Five rectifiers feed one positive terminal at the back of a 48 V shelf, and this part joins them. Each delivers up to 37.5 A, so 187.5 A leaves at the terminal. Keep below 5 A/mm² everywhere.

Datum: shelf centre (x), front edge (y), underside (z), in mm.
- Inputs: five M4 posts, tops at z 33, y 214, x −146, −73, 0, 73 and 146.
- Output: two cable lugs with M6 bolts at x 24 and 40, z 24.5, clamped from the rear against a face at y 251.5. Tightening torque is 5 N·m.
- An insulating block, top at z 33, has an M4 thread at x 32, y 239 to take that torque.
- The rear wall (y 244 to 245) is open from x −43 to 57, up to z 39.
- The roof is at z 42.6. Earthed steel pins, 4 mm thick, hang from it to z 38.6 at y 223, x −138, −65, 8, 81 and 154.
- The negative conductor lies below: a strip with its top at z 16 and its rear edge at y 238, and an arm at x −35 to −1 that runs on to y 251.5 and there turns up to z 34.

Room air reaches 45 °C. 4,000 a year.

Tinned copper, 3 mm thick, cut by laser, bent once, then drilled and tinned. Tin keeps the bolted joints from oxidising.

An 18 mm strip, 304 mm long, lies on the posts. Three rectifiers feed in from the left of the terminal, so the strip carries 112.5 A at most. Beside a 4.5 mm post hole 40.5 mm² is left: 2.8 A/mm².

A 34 mm wide arm runs rearward through the wall and bends down, so the lugs bolt to an upright face. It takes two M6 clinch nuts in 8.7 mm holes, 16 mm apart, so the fitter needs only one spanner. Even if the full 187.5 A passed the section through both holes, it would be 3.8 A/mm².

The arm rests on the insulating block and has one 4.5 mm hole for its screw. At 5 N·m the arm's edge, 17 mm from that screw, presses with about 290 N, which goes into the block and not into the posts.

The part in CadQuery (millimetres):

```python
"""Plus bus bar."""

import cadquery as cq

T = 1
PITCH, BAYS = 73, 6
DEPTH = 245
REAR = DEPTH - T
BAY_X = [(k - (BAYS - 1) / 2) * PITCH for k in range(BAYS)]
EDGE_X = [x - PITCH / 2 for x in BAY_X[1:]]  # dividers, each left of a rectifier bay
CLINCH_D = {3: 4.2, 4: 5.4, 6: 8.7}  # holes for self-clinching hardware
PLANE_Z = 6
PLANE_T = 2
PLANE_TOP = PLANE_Z + PLANE_T
BAR_T = 3
BAR_W = 18
BAR_END = 6
PLUS_POSTS, PLUS_H, PLUS_Y = [(x, 214) for x in EDGE_X], 25, 207.5
PLUS_X = 32
POLE_W = 34
POLE_H = 21
POLE_Y = 251.5
POLE_Z, LUG_PITCH = 24.5, 16  # two M6 lugs a pole, each on 25 mm2
SUPPORT_D = 10
M4_HOLE = 4.5
SUPPORT_Y = REAR - SUPPORT_D / 2

bottom = PLANE_TOP + PLUS_H
top = bottom + BAR_T
foot = bottom + BAR_T / 2 - (POLE_H - BAR_T / 2)
reach = POLE_Y - 3 * BAR_T
ends = PLUS_POSTS[0][0] - BAR_END, PLUS_POSTS[-1][0] + BAR_END

# A bus bar lying flat: a strip over its posts, and an arm that runs to y = reach.
strip = (
    cq.Workplane("XY", origin=(sum(ends) / 2, PLUS_Y + BAR_W / 2, bottom))
    .rect(ends[1] - ends[0], BAR_W)
    .extrude(BAR_T)
)
arm = (
    cq.Workplane("XY", origin=(PLUS_X, (PLUS_Y + reach) / 2, bottom))
    .rect(POLE_W, reach - PLUS_Y)
    .extrude(BAR_T)
)
flat = (
    strip.union(arm)
    .edges("|Z")
    .filter(lambda e: e.Center().y < reach - 1)
    .fillet(2)
    .faces(">Z")
    .workplane(origin=(0, 0, top))
    .pushPoints(PLUS_POSTS + [(PLUS_X, SUPPORT_Y)])
    .hole(M4_HOLE)
)

# The arm ends in an upright terminal, bent down.
terminal = (
    cq.Workplane("YZ", origin=(PLUS_X - POLE_W / 2, 0, 0))
    .moveTo(reach, top)
    .lineTo(POLE_Y - 2 * BAR_T, top)
    .tangentArcPoint((POLE_Y, top - 2 * BAR_T), relative=False)
    .lineTo(POLE_Y, foot)
    .lineTo(POLE_Y - BAR_T, foot)
    .lineTo(POLE_Y - BAR_T, top - 2 * BAR_T)
    .tangentArcPoint((POLE_Y - 2 * BAR_T, bottom), relative=False)
    .lineTo(reach, bottom)
    .close()
    .extrude(POLE_W)
)
lugs = (
    cq.Workplane("XZ", origin=(PLUS_X, POLE_Y, POLE_Z))
    .rarray(LUG_PITCH, 1, 2, 1)
    .circle(CLINCH_D[6] / 2)
    .extrude(BAR_T)
)

result = flat.union(terminal).cut(lugs)
```
